- Side member of a hood frame: it supports the hood's acrylic top and gives a gas strut a crank to push, so that the hood stays open.
- Positions are from the hinge axis, hood shut. The hood turns 105°.
- Hood top: underside 6.5 mm below the axis.
- Acrylic rib to pass: 4 to 14 mm ahead of the axis, lower edge 30.5 mm below it.
- Steel cross bar to join: 14 to 17 mm ahead, 7.5 to 27.5 mm below, ending 569 mm from the hood's middle. The hood's cheek begins at 573 mm.
- Strut pivot: 31.2 mm behind and 18 mm below the axis. A 5 mm shoulder screw with M4 thread holds the eye on the inner side. Force 80 N, turning relative to the hood as it opens.
- Behind the hinge, the cabinet's cover lies at axis height. Its front lip, 4 to 5.5 mm behind the axis, hangs to 10.5 mm below it at the arms.
- 400 a year, two per machine, one at each end.

The strut acts behind the hinge and the hood lies in front, with the rib between them. The arm therefore dips under the rib, clears it by 2 mm and rises again to the pivot.

All of this lies in one plane, so I laser cut it from 3 mm S235 and weld it to the bar. It fits the 4 mm beside the cheek, and the same flat piece serves both ends. The frame is powder coated after welding.

The neck under the rib is the weakest place, at 12 x 3 mm. The pivot is 50 mm from it, so bending in its plane gives at most 80 x 50 / 72 = 56 MPa, about a quarter of the steel's 235 MPa yield.

Ahead of the bar, the upper edge supports the hood's top over about 100 mm. The arm tapers there to 8 mm at its tip, where little load is left. The M4 thread is cut straight into the crank: 3 mm gives four turns, and no nut has to fit near the end plate.

The model, in FreeCAD:

```python
"""Hood arm, with the hood shut.

Millimetres; y runs to the rear and z up. The hinge axis is at y = 144, z = 475.5,
and x = 0 is the middle of the arm's thickness.
"""

import FreeCAD as App
import Part
from FreeCAD import Vector

TOP_Z = 477
HOOD_T = 5
HOOD_TOP = 474
HOOD_BACK = 140
KNUCKLE = 8
RIB_T = 10
FRAME_T = 3
CRANK_R = 36
CRANK_ANGLE = 30
HINGE_Y, HINGE_Z, LEAF_Z = HOOD_BACK + KNUCKLE / 2, (HOOD_TOP + TOP_Z) / 2, 458
X, Y = Vector(1, 0, 0), Vector(0, 1, 0)

CRANK = Vector(0, HINGE_Y, HINGE_Z) + App.Rotation(X, -CRANK_ANGLE).multVec(Y) * CRANK_R


def hood_arm_blank():
    top, rib, under = HOOD_TOP - HOOD_T, HOOD_BACK - RIB_T, LEAF_Z - 15
    outline = [(30, top), (30, top - 8), (rib - 12, under - 12), (158, under - 12), (CRANK.y + 10, CRANK.z), (CRANK.y, CRANK.z + 10), (151, under), (rib, under), (rib, top)]
    points = [Vector(-FRAME_T / 2, y, z) for y, z in outline]
    blank = Part.Face(Part.makePolygon(points + points[:1])).extrude(X * FRAME_T)
    corners = [e for e in blank.Edges if e.BoundBox.XLength > FRAME_T / 2]
    return blank.makeFillet(2, corners)


def drill(shape, places, d, depth=4):
    for place in places:
        shape = shape.cut(Part.makeCylinder(d / 2, 2 * depth, place - X * depth, X))
    return shape


result = drill(hood_arm_blank(), [CRANK], 4)
Part.show(result)
```
